A 6 kg drone battery stands on a flat tray and must not shift sideways when the aircraft banks. A strap holds it down; your part is the low fence along each long side, 100 a year.

Datum: middle of the fence, on the tray's surface. The battery is 220 mm long and 170 mm wide. Its fences are screwed down with M3 at 96 mm either side of the middle, and those screw lines are 184 mm apart across the tray. Tray screws with 5.5 mm heads stand 12 mm outboard of the screw line. Allow 60 N sideways, which is the whole battery on one fence. Gloved hands slide the battery in and out, so keep it low.

A fence this plain should come from stock. Square tube in 6063-T6, 10 × 10 × 1 mm, is sawn to 224 mm, a little more than the battery's length, drilled in a jig and clear anodised.

With 5 mm on each side of the screw line, the inner faces are 174 mm apart. That gives the battery 2 mm of play on each side, and the tray screws' heads are cleared by about 4 mm. A height of 10 mm catches the battery's foot without being in the way of the hands.

The two holes are 3.4 mm and go through both walls. Tightened on a hollow tube, an M3 screw would dent it, so a spacer 8 mm long has to stand inside. The holes are 16 mm from the ends, where such a spacer is easily pushed in.

Each screw takes 30 N sideways, which is little for M3.

The part in CadQuery (millimetres):

```python
"""Side stop. The origin is the middle of the tube, 5 mm above the tray's surface."""

import cadquery as cq

CLEAR_M3 = 3.4
STOP_SIZE, STOP_WALL = 10, 1
SIDE_STOP_L = 224
SIDE_STOP_HOLE = 96


def battery_stop(length, hole):
    return (
        cq.Workplane("YZ")
        .rect(STOP_SIZE, STOP_SIZE)
        .rect(STOP_SIZE - 2 * STOP_WALL, STOP_SIZE - 2 * STOP_WALL)
        .extrude(length / 2, both=True)
        .copyWorkplane(cq.Workplane("XY"))
        .pushPoints([(-hole, 0), (hole, 0)])
        .circle(CLEAR_M3 / 2)
        .cutThruAll()
    )


result = battery_stop(SIDE_STOP_L, SIDE_STOP_HOLE)
```
